In a pallet truck, an upper link keeps the forks level as they rise. Its fixed pin is held on one side by a frame plate; this part holds the other side.

Datum: the pin's axis, x toward the forks, z up.

1. Hold a Ø20 steel pin that doesn't turn in it. The facing frame plate is 30 mm away, and the link swings in that gap.
2. Hang from the underside of a steel roof plate. The roof passes 41 mm above the axis and rises at 31° toward the forks.
3. The link pushes or pulls with up to 4 kN, within 20° of level; half of it comes here.
4. The pin hole must end up in line with the one in the frame plate, and the pin is pushed in blind from the far side.
5. Indoor use. 300 a year.

The force is small: 2 kN on a Ø20 hole in 12 mm plate, with 10 mm of full bore, is 10 MPa. Stiffness and a sound weld decide the shape. I cut it from 12 mm S355 by laser, which gives the sloping top edge for nothing.

That edge follows the roof at 31° and runs from 36 mm behind the axis to 40 mm ahead of it. This makes about 89 mm of weld, to resist the bending from a level force 42 mm below the weld's middle. Under the hole 14 mm of steel remains, and the lower corners are rounded at R20 and R22.

Welding will shift the lug, so the hole is drilled to 19 mm first and reamed to the Ø20 drawn here, in line with the frame plate, afterwards. Both mouths have a 1 mm chamfer, which guides the pin when it arrives from the far side.

The part in OpenSCAD (millimetres):

```openscad
// Link lug, drawn lying flat: the pin's axis is z, x points toward the forks, and y is the brief's z, up.

$fn = 96;
eps = 0.01;

LINK_L = 180;
LUG_T = 12;
PIN_D = 20;
LUG_LEAD = 1;
HEAD_PIN = [-260, 740];
TOWER_PIN = [HEAD_PIN[0] - LINK_L, HEAD_PIN[1]];
ROOF_T = 6;
HOOD_T = 3;
HOOD_PEAK = [-289, 882];
SLOPE = 31;

function unit(v) = v / norm(v);

// The arc of radius r at corner p of a convex, counterclockwise outline, between neighbours a and b.
function corner_arc(a, p, b, r) =
    let (
        u = unit(a - p),
        v = unit(b - p),
        half = acos(u * v) / 2,
        centre = p + unit(u + v) * r / sin(half),
        start = atan2(-u[1], -u[0]) - 90,
        turn = 180 - 2 * half,
        steps = ceil($fn / 4)
    )
    [for (i = [0 : steps])
        let (angle = start + turn * i / steps)
        centre + r * [cos(angle), sin(angle)]];

// The height at x, in the truck's own coordinates, that lies depth under the outside of the hood, a cover that rests on the sloping roof plate.
function under_roof(x, depth) =
    HOOD_PEAK[1] + (x - HOOD_PEAK[0]) * tan(SLOPE) - depth / cos(SLOPE);

// A face through corners [x, y, radius].
module outline(path) {
    n = len(path);
    xy = [for (c = path) [c[0], c[1]]];
    polygon([for (k = [0 : n - 1])
        each path[k][2] > 0
            ? corner_arc(xy[(k + n - 1) % n], xy[k], xy[(k + 1) % n], path[k][2])
            : [xy[k]]]);
}

// A pin hole with chamfers at both mouths.
module pin_hole(diameter, thickness, size) {
    r = diameter / 2;
    rotate_extrude()
        polygon([
            [0, -eps],
            [r + size + eps, -eps],
            [r, size],
            [r, thickness - size],
            [r + size + eps, thickness + eps],
            [0, thickness + eps]
        ]);
}

// A plate round a reamed pin hole at its origin.
module lug(path) {
    difference() {
        linear_extrude(LUG_T) outline(path);
        pin_hole(PIN_D, LUG_T, LUG_LEAD);
    }
}

top = [for (x = [40, -36])
    [x, under_roof(TOWER_PIN[0] + x, HOOD_T + ROOF_T) - TOWER_PIN[1], 0]];

lug(concat([[-36, -24, 20], [24, -24, 22]], top));
```
